A portable mixer drive needs a plate that carries its data, fixed to the outside of its cast aluminium gear housing, where it meets splashes, wiping and knocks. The housing's surface there is a convex crown of 300 mm radius, about 74 mm across between edges rounded to 20 mm and clear for at least 50 mm along the drive's axis, and two blind holes of 2.5 mm diameter and 4 mm depth stand 72 mm apart round the crown for grooved pins with 4.5 mm heads. The plate carries no load but must lie close to the crown, and 1,500 are needed a year.

The plate has to stay readable in the wet and lie flat on a curve. I choose stainless steel 304, 0.76 mm thick, which needs no coating against splashes. It is laser cut, so no press tool has to be paid for at 1,500 a year, then rolled to an inside radius of 300 mm and tumbled to take off the sharp edges. A blank plate wouldn't do its job, so I have the drive's data laser marked on its outer face, in characters at least 3 mm high, within the 67 mm between the pin heads. The marking comes after tumbling, which would wear it.

The blank is 80 × 37 mm. Its ends pass the crown by 3 mm, where the surface falls away by only about 0.2 mm. Its corners have a 4 mm radius, so they don't catch a cloth. The two holes are 72 mm apart and 3 mm in diameter. That gives the 2.5 mm pins 0.5 mm of play for errors in rolling and drilling, while the 4.5 mm heads still cover the holes. There is 2.5 mm of metal between each hole and the end of the plate.

The part in CadQuery (millimetres):

```python
"""Data plate. The drive's data are laser marked on its outer face after tumbling."""

from math import sin
import cadquery as cq

PLATE_T = 0.76
RIVET_CLEAR = 3
CROWN_R = 300
DATA_L = 80
DATA_W = 37
DATA_RIVET = 36


def data_plate_blank():
    blank = (
        cq.Sketch()
        .rect(DATA_L, DATA_W)
        .vertices()
        .fillet(4)
        .reset()
        .push([(-DATA_RIVET, 0), (DATA_RIVET, 0)])
        .circle(RIVET_CLEAR / 2, mode="s")
        .reset()
    )
    return blank.faces().val()


blank = data_plate_blank()
r = CROWN_R
thickness = PLATE_T

drum = (
    cq.Workplane("XY")
    .cylinder(400, r)
    .rotate((0, 0, 0), (0, 0, 1), 180)
    .faces("%CYLINDER")
    .val()
)


def chords(wire):
    runs = [e.positions([k / 12 for k in range(13)]) for e in wire.Edges()]
    return cq.Wire.assembleEdges(
        [
            cq.Edge.makeSpline(
                [cq.Vector(0, r * sin(p.x / (r + thickness / 2)), p.y) for p in run]
            )
            for run in runs
        ]
    )


shadow = cq.Face.makeFromWires(
    chords(blank.outerWire()), [chords(w) for w in blank.innerWires()]
)
prism = cq.Solid.extrudeLinear(shadow, cq.Vector(2 * r, 0, 0))

result = cq.Workplane(obj=drum.intersect(prism).Faces()[0].thicken(thickness))
```
